Design the shaft that carries a tool changer's cam and is driven 1:1 by the input gear. Positions run from the cam's middle plane, positive toward the reducer.

- Cam: 60 mm wide, 36 mm bore, 10 mm keyway. It must not work loose or shift its timing.
- Input gear: module 2.5, 36 teeth, 20°, axis 90 mm away, from 47 to 66 mm. At rest a tooth gap faces this shaft, 150° from the keyway.
- Two tapered roller bearings, 25 × 47 × 15 mm; backs of the inner rings at -50 and 66.5 mm.
- A rocker swings past between 31 and 45 mm, as near as 25 mm to the axis.
- Torque: up to 180 N·m at 30 rpm. The cam also pushes endwise with 4.7 kN, either way.
- Shaft and cam are lowered into the case together, hanging from the reducer end.
- Splashed with oil. 150 a year.

Timing decides the layout: the gear is cut on the shaft itself, so no joint between them can slip. The keyseat lies in line with a tooth. The teeth are 10° apart, so at 150° another tooth meets the input gear's gap.

The gear carries 180 N·m / 45 mm = 4 kN. Its 18 mm face fits between rocker and bearing. The tooth root sees about 220 MPa (form factor 2.5 × 4,000 N / (18 × 2.5 mm²)), which suits case-hardened 16MnCr5. The shaft is turned, the keyseat milled and the gear hobbed; after hardening, the cam seat and both bearing seats are ground in one holding, so that they share an axis. That takes a centre at each end. At the reducer end the 60° mouth of the thread serves; a plain face at the other end would leave the grinder without a second centre, so that end has a 60° centre hole, 6.7 mm wide at the mouth.

The cam is shrunk on over a 36.04 mm seat, and the key fixes its angle. It goes on from the end away from the gear, up to a 46 mm shoulder. That shoulder passes the rocker with 2 mm to spare.

An M10 thread in the reducer end takes a lifting eye.

The part in CadQuery (millimetres):

```python
"""Camshaft."""

from math import acos, cos, degrees, pi, radians, sin, tan
import cadquery as cq


def polar(r, angle):
    return (r * cos(radians(angle)), r * sin(radians(angle)))


CAM_X = -68
MODULE, TEETH, BACKLASH = 2.5, 36, 0.08  # spur pair 1 : 1, so that the machine's switch cams on the input turn with the cam
TIGHT = 0.02
CAM_BEARING = (25, 47, 15)
SEAT_X = 14
RING_X = -142
CARRIER_T = 8
CUP_Z = -1
SHIM_T = 0.5
CARRIER_X = (RING_X + CARRIER_T, SEAT_X + SHIM_T)
CONE_X = (CARRIER_X[0] - CUP_Z + CAM_BEARING[2], CARRIER_X[1] + CUP_Z - CAM_BEARING[2])  # back faces of the two cones
CAM_W = 60
HUB_BORE = 36
KEY_W = 10
KEY_H = 8
KEY_DEPTH = 5
CAM_KEY = (0, 50)
GEAR_D, GEAR_W, SHOULDER_D, HUB_SEAT = MODULE * (TEETH + 2), 18, 46, HUB_BORE + 0.04  # the cam is shrunk on
CONE_Z = (CONE_X[0] - CAM_X, CONE_X[1] - CAM_X)
GEAR_Z = (CONE_Z[1] - 1 - GEAR_W, CONE_Z[1] - 1)
CAMSHAFT_Z, JOURNAL = (CONE_Z[0] - CAM_BEARING[2], CONE_Z[1] + CAM_BEARING[2]), CAM_BEARING[0] + TIGHT
CAMSHAFT = [(JOURNAL - 2, CAMSHAFT_Z[0]), (JOURNAL, CAMSHAFT_Z[0] + 1), (JOURNAL, CONE_Z[0]), (HUB_BORE - 3, CONE_Z[0]), (HUB_BORE - 3, -CAM_W / 2 - 3), (HUB_SEAT, -CAM_W / 2),
            (HUB_SEAT, CAM_W / 2), (SHOULDER_D, CAM_W / 2), (SHOULDER_D, GEAR_Z[0]), (GEAR_D, GEAR_Z[0]), (GEAR_D, GEAR_Z[1]), (HUB_BORE - 3, GEAR_Z[1]),
            (HUB_BORE - 3, CONE_Z[1]), (JOURNAL, CONE_Z[1]), (JOURNAL, CAMSHAFT_Z[1] - 1), (JOURNAL - 2, CAMSHAFT_Z[1])]
CENTRE_THREAD = 10
CENTRE_DEPTH = 24
CENTRE_SINK = 15
CENTRE_HOLE = (3.15, 6.7, 7)  # pilot, mouth and depth, in the end away from the gear


def section(outside):
    """Half section of a solid turned piece from (diameter, z) points."""
    points = [(0, outside[0][1]), *[(d / 2, z) for d, z in outside], (0, outside[-1][1])]
    return cq.Workplane("XZ").polyline(points).close()


def tooth_gap(z):
    """The gap that follows the tooth on the x axis: involute flanks of 20 degrees, round roots."""
    pitch, rack = MODULE * TEETH / 2, radians(20)
    base, root, tip = pitch * cos(rack), pitch - 1.25 * MODULE, pitch + 1.25 * MODULE
    involute = lambda r: tan(acos(min(base / r, 1))) - acos(min(base / r, 1))
    half = lambda r: degrees((pi * MODULE / 2 + BACKLASH) / (2 * pitch) - involute(pitch) + involute(r))
    low = root + 0.38 * MODULE
    middle = 180 / TEETH
    radii = [low + (tip - low) * i / 6 for i in range(7)]
    flank = [polar(r, middle + half(r)) for r in radii]
    other = [polar(r, middle - half(r)) for r in radii]
    return (
        cq.Workplane("XY", origin=(0, 0, z))
        .spline(flank)
        .lineTo(*other[-1])
        .spline(other[::-1])
        .threePointArc(polar(root, middle), flank[0])
        .close()
    )


def tooth_gaps(start, end):
    gap = tooth_gap(start).extrude(end - start).val()
    return cq.Workplane("XY").polarArray(0, 0, 360, TEETH).eachpoint(lambda loc: gap.moved(loc))


def key_outline(d, depth, width, middle, length):
    """The floor of a keyseat on the +x side of a shaft."""
    return cq.Workplane("YZ", origin=(d / 2 - depth, 0, middle)).slot2D(length, width, 90)


result = (
    section(CAMSHAFT)
    .revolve(360, (0, 0), (0, 1))
    .cut(tooth_gaps(*GEAR_Z))
    .cut(key_outline(HUB_BORE, KEY_DEPTH, KEY_W, *CAM_KEY).extrude(KEY_H))
    .faces(">Z")
    .workplane(origin=(0, 0, CAMSHAFT_Z[1]))
    .cskHole(CENTRE_THREAD, CENTRE_SINK, 60, CENTRE_DEPTH)  # M10, for the eye that it is lowered by
    .faces("<Z")
    .workplane(origin=(0, 0, CAMSHAFT_Z[0]))
    .cskHole(CENTRE_HOLE[0], CENTRE_HOLE[1], 60, CENTRE_HOLE[2])  # the seats are ground between this and the thread's mouth
)
```
